When an outdoor cabinet lock is released, this spring must swing its handle up through 55 degrees and hold it there, where the handle's weight with a key in it asks for 137 N mm. It sits round a 6 mm hinge pin between two ears 10.9 mm apart; measured from the pin's axis, the handle offers a seat 5.1 mm toward the front, from 9 to 15 mm along the handle, and the spindle's head a flat face 8.7 mm toward the rear, reaching 11.5 mm the same way. The handle's skin is 5.4 mm in front of the axis, and 50,000 springs are needed a year.

The push must last over 55 degrees round a pin, which is a torsion spring's work. It is coiled from 1.4 mm stainless 301 spring wire, for outdoor use.

About 6.4 turns at 8.8 mm mean diameter take 10.6 mm between the ears and leave a 7.4 mm bore over the pin. The coil's outer radius is 5.1 mm, level with the handle's seat.

The rate is E d^4 / (64 D n) = 190,000 x 3.84 / (64 x 8.8 x 6.7) = 193 N mm per radian, or about 3.4 a degree, legs included. Wound up by 106 degrees when shut, it gives about 360 N mm; after the lift 51 degrees are left, or about 170 N mm. That is about a quarter over the need, before friction.

Shut, the wire sees 32 x 360 / (π x 1.4^3) = 1340 MPa, high but within hard-drawn 301. One leg runs 12 mm under the handle, the other 10 mm to the spindle's head.

The program draws the spring shut, already wound up. It must be coiled with its legs 106 degrees further apart, which makes about 6.1 turns at 9.2 mm mean diameter; coiled as drawn, it would not push at all.

The part in FreeCAD (millimetres):

```python
"""Pop-out spring, drawn as it sits when shut, 106 degrees from its free shape. Wound about z, from the leg under the handle to the leg on the spindle's head."""

from math import cos, radians, sin
import FreeCAD as App
import Part
from FreeCAD import Vector

HINGE_Z = -3.5
HEAD_Z = 5.2
WIRE = 1.4
COIL_R = 4.4
COIL_PITCH = 1.43
COIL_WRAP = 6 * 360 + 157
LEG = 12
FOOT_ANGLE = COIL_WRAP % 360 - 90
FOOT_LEG = (HEAD_Z - HINGE_Z - (COIL_R + WIRE / 2) * sin(radians(FOOT_ANGLE))) / cos(radians(FOOT_ANGLE))


def polar(r, angle):
    return r * cos(radians(angle)), r * sin(radians(angle))


def spline(points, start_tangent, end_tangent):
    curve = Part.BSplineCurve()
    curve.interpolate(Points=points, InitialTangent=start_tangent, FinalTangent=end_tangent)
    return curve.toShape()


height = COIL_PITCH * COIL_WRAP / 360
coil = Part.makeHelix(COIL_PITCH, height, COIL_R).translated(Vector(0, 0, -height / 2)).Edges[0]
start, end = coil.valueAt(coil.FirstParameter), coil.valueAt(coil.LastParameter)

leg_heading = Vector(0, 1, 0)
leg_tip = start - leg_heading * LEG
leg = spline([leg_tip, start], leg_heading, coil.tangentAt(coil.FirstParameter))

foot_heading = Vector(*polar(1, COIL_WRAP + 90), 0)
foot = spline([end, end + foot_heading * FOOT_LEG], coil.tangentAt(coil.LastParameter), foot_heading)

path = Part.Wire([leg, coil, foot])
profile = Part.Wire(Part.Circle(leg_tip, leg_heading, WIRE / 2).toShape())
result = path.makePipeShell([profile], True, False)
Part.show(result)
```
